The quarter-turn latch of a vacuum oven's door is mounted in a face of only 1.21 mm steel, and this part must stiffen that face from inside and lead the latch's pull into the door's side wall. Four springs in front of the glass load the latch with 62 N, acting 20 mm inboard of its axis, and the door's seal adds to that each time it is shut. From the latch's axis, the side wall's inner face is 35.4 mm outboard and the nearest fitting inside the door 43 mm inboard; the door is free for 200 mm above and below and for 34 mm behind its face, where the bar that the latch's pawl catches comes in as the door shuts, the latch's 16 mm threaded body passes through, located by flats in the face, and a 22 mm lock washer and nut tighten on it from behind. One per door makes 600 a year.

The pull acts beside the latch's axis, so it tries to tilt the body in the thin face as well as to press it in. An angle in the door's edge resists both, with one leg on the face and the other on the side wall.

It is laser-cut and folded from 1.52 mm mild steel, spot-welded into the door and powder coated with it. Even if the two sheets could slide on each other, the face would be (1.21³ + 1.52³)/1.21³ = 3 times as stiff as before; the welds make it stiffer still.

The face leg is 60 mm wide and reaches 24.6 mm inboard of the axis, past the line of the pull. The side leg is 30 mm deep, and the 200 mm length spreads the load along the wall.

The hole is round and 17.5 mm wide, looser than the face's own opening, so only the face's flats locate the latch. The 22 mm washer still covers it.

The part in CadQuery (millimetres):

```python
"""Latch brace. An angle in the door's edge, which leads the latch's pull from the thin face into the side wall; it runs along z, and the latch's axis is y."""

import cadquery as cq

STOUT = 1.52
BASE_W = 432
LAP_GAP = 0.4  # at each side, between the oven's base and the cabinet that laps over it; the door is as wide inside as the cabinet
FRAME_W = BASE_W + 2 * LAP_GAP
LATCH_Y = 181
LATCH_BODY = 16
BRACE_FACE, BRACE_SIDE, BRACE_L = 60, 30, 200

wall = FRAME_W / 2 - LATCH_Y

part = (
    cq.Workplane("XY")
    .polyline([
        (wall - BRACE_FACE, 0),
        (wall, 0),
        (wall, BRACE_SIDE),
        (wall - STOUT, BRACE_SIDE),
        (wall - STOUT, STOUT),
        (wall - BRACE_FACE, STOUT),
    ])
    .close()
    .extrude(BRACE_L / 2, both=True)
    .edges(cq.selectors.NearestToPointSelector((wall - STOUT, STOUT, 0)))
    .fillet(STOUT)
    .edges(cq.selectors.NearestToPointSelector((wall, 0, 0)))
    .fillet(2 * STOUT)
)

latch_hole = cq.Workplane("XZ").circle(LATCH_BODY / 2 + 0.75).extrude(BRACE_SIDE, both=True)

result = part.cut(latch_hole)
```
